A mopping robot carries a little water beside its left rear flank; its dock refills it. This is the tank's upper part; a flat floor closes it from below, with a step that enters it by 1.2 mm, up to z = 28.2 mm. The datum is the robot's upright middle axis at floor level: x left, y rearward, z up.

- At least 40 ml below the tip of a level sensor. The sensor is pushed into the roof from above, 8 mm across, and reaches 8 mm down from the roof's top.
- Room: x from 105 mm, y 41 to 82 mm, within 169.5 mm of the axis, z 25 to 78 mm. Fixing points may reach beyond this below z = 35 mm. The left mop's gear case takes some of the rear inner corner: below z = 46.5 mm it reaches forward to y = 80 mm at x = 116 mm, and its screwed ear, 6.8 mm across at (104.7, 75.8), stands up to z = 33.5 mm.
- Two posts, tops at z = 30 mm, with pilot holes for 2.6 mm screws, at (102, 54) and (148, 80.5).
- Three hoses of 2 mm bore come from the rear: to the pump, from the dock through a check valve, and an overflow that also lets air in.
- Water with detergent, 5 to 40 °C, almost no pressure.
- 50,000 a year.

Capacity decides the shape: the tank fills its corner, with a five-sided plan that follows the flank. Inside it measures about 11.7 cm². From the floor to the sensor's tip are 3.9 cm, so it holds 45 ml. About 4 ml of that lies below the outlet.

Polypropylene stands detergent and welds tightly to a floor of the same plastic. The part is moulded open at the bottom, with walls and roof of 1.5 mm and a lean of 0.6°, so a plain core leaves it.

All three nipples stand on the rear wall, where the hoses come from, and one slide forms them with their 1.5 mm bores. The outlet is at z = 32 mm. The inlet is at 63 mm. The overflow is at 70.5 mm, above the sensor's tip, so while the robot stands level it runs only if the sensor fails. When the tank is full, a tilt of about 11° toward the rear or a hard knock can also spill a little through it.

The sensor's hole is 0.08 mm tight, in a collar 4 mm deep. Two ears, 2 mm thick, lie on the posts.

The part in CadQuery (millimetres):

```python
"""Water tank."""

import math
import cadquery as cq

STEEP = 0.6
SCREWS = {"switch": (1.9, 1.5, 2), "small": (2.2, 1.7, 2.5), "module": (2.6, 2, 2.9), "shell": (2.9, 2.2, 3.3)}  # thread, pilot hole, clearance hole
CLEAR = SCREWS["module"][2]
LEAD, LAND = 0.3, 2.6
TIGHT = 0.08
TANK, TANK_Z, TANK_TOP, TANK_EARS = [(107, 45), (161, 45), (151, 75), (116, 75), (107, 66)], 27, 75, [(102, 54), (148, 80.5)]


def tan(angle):
    return math.tan(math.radians(angle))


def hull(a, b):
    """The taut outline round two circles (x, y, radius)."""
    turn = math.atan2(b[1] - a[1], b[0] - a[0])
    spread = math.acos((a[2] - b[2]) / math.dist(a[:2], b[:2]))

    def on(c, angle):
        return (c[0] + c[2] * math.cos(angle), c[1] + c[2] * math.sin(angle))

    return (
        cq.Workplane("XY", origin=(0, 0, 30))
        .moveTo(*on(a, turn + spread))
        .threePointArc(on(a, turn + math.pi), on(a, turn - spread))
        .lineTo(*on(b, turn - spread))
        .threePointArc(on(b, turn), on(b, turn + spread))
        .close()
    )


NIPPLE_BORE = 1.5


def tank_body(inset):
    return (
        cq.Workplane("XY", origin=(0, 0, TANK_Z))
        .polyline(TANK)
        .close()
        .offset2D(-4)
        .offset2D(4 - inset)  # corners rounded to 4, less the inset
        .extrude(TANK_TOP - inset - TANK_Z, taper=STEEP)
    )


TANK_NIPPLES = [(133, 32), (133, 63), (133, 70.5)]  # x and z of outlet, inlet and overflow, which is also the breather
LEVEL_AT, LEVEL_D = (118, 56), 8  # the level switch in its roof tells the dock to stop

tank = tank_body(0)
for x, z in TANK_NIPPLES:
    tank = tank.union(
        cq.Workplane(obj=cq.Solid.makeCone(1.6 + 6 * tan(2), 1.6, 6, cq.Vector(x, 74, z), cq.Vector(0, 1, 0)))
    )
for (x, y), (dx, dy) in zip(TANK_EARS, ((7, 0), (-2, -8))):
    tank = tank.union(hull((x, y, 3.3), (x + dx, y + dy, 3.5)).extrude(2))
tank = tank.cut(tank_body(1.5))

# level switch seat
seat = LEVEL_D / 2 + 1.3
tank = tank.union(
    cq.Workplane(obj=cq.Solid.makeCone(seat, seat + 3 * tan(STEEP), 3, cq.Vector(*LEVEL_AT, TANK_TOP - 4), cq.Vector(0, 0, 1)))
)
bore = (LEVEL_D - TIGHT) / 2
mouth = bore + (4 - LAND - LEAD) * tan(STEEP)
tank = tank.cut(
    cq.Workplane("XZ", origin=(*LEVEL_AT, 0))
    .polyline([
        (0, TANK_TOP - 4),
        (bore, TANK_TOP - 4),
        (bore, TANK_TOP - 4 + LAND),
        (mouth, TANK_TOP - LEAD),
        (mouth + LEAD, TANK_TOP),
        (0, TANK_TOP),
    ])
    .close()
    .revolve(360, (0, 0, 0), (0, 1, 0))
)

# nipple bores and ear holes
for x, z in TANK_NIPPLES:
    tank = tank.cut(
        cq.Workplane(obj=cq.Solid.makeCone(NIPPLE_BORE / 2, NIPPLE_BORE / 2 + 8 * tan(1), 8, cq.Vector(x, 72, z), cq.Vector(0, 1, 0)))
    )
tank = tank.cut(cq.Workplane("XY", origin=(0, 0, 30)).pushPoints(TANK_EARS).circle(CLEAR / 2).extrude(2))

result = tank
```
